When a quadcopter bumps a wall sideways, the tail of its battery tries to swing off the deck; one upright piece on each side must stop it. The deck is 1.6 mm thick. At 28.5 mm from its centreline it has slots of 6.3 × 1.9 mm at 72.5 and 95 mm behind the body's centre, and a 3.2 mm hole for an M3 × 8 screw from below at 81 mm. The battery's side is 25 mm from the centreline, and its rear end 91 mm behind the centre. It is a soft pouch pack, so no metal may touch it. The push is about 10 N, up to 25 mm above the deck. The propellers sweep from 54 mm outboard. 400 a year are needed.

A flat upright in the deck's own slots is the lightest stop. I rout it from 1.6 mm glass-epoxy; its inner face then stands 2.7 mm from the pack, close enough to stop a swing and far enough to load the pack freely.

Two 6 mm tenons take the push. 10 N × 25 mm = 250 N·mm on their 4.8 mm³ is about 50 MPa, well under the sheet's 415.

The foot runs 35 mm along the deck. A single screw holds it down by a nut in a T-slot, so the thin edge needs no thread. The T-slot's cross pocket is made for a nylon nut, which stands out toward the pack and keeps it off the steel screw. Dog-bones at the tenons' roots let the foot sit flat.

The outline sweeps back to a tip 32 mm above the deck. Three round holes and a star of five slots pierce it.

CAD program (build123d, mm):

```python
"""Fin, drawn lying flat: x runs back from the body's centre, y is up with the deck's top at 75.1, and z goes through the sheet."""

import math
from build123d import *

PLATE_T = 1.6  # stock glass-epoxy sheet
FLOOR_Z, BAY_H = 43.5, 30
DECK_Z = FLOOR_Z + BAY_H
DECK_TOP = DECK_Z + PLATE_T
M3_CLEAR = 3.2
SLOT_PLAY = 0.2
RELIEF_R = 1.1
TENON_RELIEF_R = 0.55
TENON_L = 6
FIN_OUTLINE = [(102, 81, 8), (112, 91, 40), (136, 107.5, 0.5), (88, 105, 35), (72, 90, 25)]
FIN_FOOT, FIN_TENONS_Y, FIN_SCREW_Y, FIN_TEE, FIN_NUT_POCKET = (67, 102), (72.5, 95), 81, (3.5, 9.5), (7.5, 2.5)
FIN_HOLES = [(109, 98, 4), (115.5, 100.3, 3.5), (121.5, 102.5, 2.5)]
FIN_STAR, FIN_STAR_RAYS = (92, 90), [(15, 6), (85, 5.5), (150, 6), (225, 5), (305, 6)]


def polar(radius, angle):
    return radius * math.cos(math.radians(angle)), radius * math.sin(math.radians(angle))


def rounded(corners):
    """A face through corners of x, y and radius."""
    if sum(a[0] * b[1] - b[0] * a[1] for a, b in zip(corners, corners[1:] + corners[:1])) < 0:
        corners = corners[::-1]
    with BuildSketch() as face:
        Polygon(*[corner[:2] for corner in corners], align=None)
        for x, y, radius in corners:
            if radius:
                fillet(face.vertices().sort_by_distance((x, y, 0))[0], radius)
    return face.sketch


def reliefs(corners, radius=RELIEF_R):
    """Dog-bones in inside corners, each given as x, y and the two directions in which it is open."""
    inset = 0.68 * radius
    with BuildSketch() as face:
        with Locations(*[(x + dx * inset, y + dy * inset) for x, y, dx, dy in corners]):
            Circle(radius)
    return face.sketch


def tenon_roots(middle, length, level, way):
    return [(middle + side * length / 2, level, side, way) for side in (1, -1)]


def slot_between(start, end, width):
    with BuildSketch() as face:
        SlotCenterPoint(((start[0] + end[0]) / 2, (start[1] + end[1]) / 2), end, width)
    return face.sketch


with BuildPart() as fin:
    with BuildSketch() as face:
        add(rounded([(FIN_FOOT[0], DECK_TOP, 0), (FIN_FOOT[1], DECK_TOP, 0), *FIN_OUTLINE]))
        with Locations(*[(y, DECK_TOP) for y in FIN_TENONS_Y]):
            RectangleRounded(TENON_L, 2 * PLATE_T - SLOT_PLAY, 0.5)
        add(reliefs([corner for y in FIN_TENONS_Y for corner in tenon_roots(y, TENON_L, DECK_TOP, -1)], TENON_RELIEF_R), mode=Mode.SUBTRACT)
        with Locations((FIN_SCREW_Y, DECK_TOP)):
            SlotOverall(2 * FIN_TEE[1], M3_CLEAR, rotation=90, mode=Mode.SUBTRACT)
            with Locations((0, FIN_TEE[0])):
                SlotOverall(*FIN_NUT_POCKET, align=(Align.CENTER, Align.MIN), mode=Mode.SUBTRACT)
        for y, z, d in FIN_HOLES:
            with Locations((y, z)):
                Circle(d / 2, mode=Mode.SUBTRACT)
        with Locations(FIN_STAR):
            for angle, reach in FIN_STAR_RAYS:
                add(slot_between((0, 0), polar(reach, angle), 2 * RELIEF_R), mode=Mode.SUBTRACT)
    extrude(amount=PLATE_T)

result = fin.part
```
